Hinge pin for the moulded nylon track of a small robot. Distances run inward from the track's outer edge, where the pin is pushed in.

- The track is 43 mm wide, and nine knuckles interleave across it.
- Five knuckles belong to the link that must hold the pin: bore 1.25 mm, +0.03/-0.04. The outermost is 4.4 mm wide.
- The four between them belong to the next link and must turn on the pin: bore 1.4 mm.
- The pin goes in by hand press and must not creep out either way in use. It must still press out for repair.
- It may stand out 1 mm at the outer edge and not at all at the inner edge.
- Pull across the joint: 35 N.
- Grit, humidity, no lubricant.
- Needed: 312,000 a year.

Heading from wire suits 312,000 pins a year, as it wastes almost nothing. The wire is 304 stainless, because the joint runs dry in damp air. It is drawn to the shank's own 1.2 mm, which passes the tightest 1.21 mm bore without machining. The pull crosses eight shear planes, so the stress is only 35 / (8 x 1.13) = 4 MPa.

Holding the pin in is the harder task. The first blow upsets a band under the head, and its knurl is rolled to 1.35 ±0.02 mm. In the widest bore, 1.28 mm, it still bites by 0.05 mm. The band is 3 mm long with a 0.3 mm taper, so it stays inside the outermost knuckle.

The second blow forms a head 2 mm across and 0.6 high, which stops the pin going too far. Below the head it is 42.5 mm long, 0.5 short of the inner edge, and a 0.2 mm chamfer helps it find the bores.

The part in build123d (millimetres):

```python
"""Track pin. Underside of the head on z = 0. The knurl is drawn as a plain band at its crests"""

from build123d import *

LEAD_IN = 0.3
PIN_D = 1.2
PIN_L = 42.5
PIN_HEAD_D = 2
PIN_HEAD_H = 0.6
KNURL_D, KNURL_L = 1.35, 3  # the band under the pin's head, which bites into the outermost knuckle
STAND = (Align.CENTER, Align.CENTER, Align.MIN)
HANG = (Align.CENTER, Align.CENTER, Align.MAX)

with BuildPart() as pin:
    Cylinder(PIN_D / 2, PIN_L, align=HANG)
    chamfer(pin.edges().sort_by(Axis.Z)[0], PIN_D / 6)
    Cylinder(KNURL_D / 2, KNURL_L, align=HANG)
    with Locations((0, 0, -KNURL_L)):
        Cone(PIN_D / 2, KNURL_D / 2, LEAD_IN, align=HANG)
    Cylinder(PIN_HEAD_D / 2, PIN_HEAD_H, align=STAND)
    fillet(pin.edges().sort_by(Axis.Z)[-1], PIN_HEAD_H / 3)

result = pin.part
```
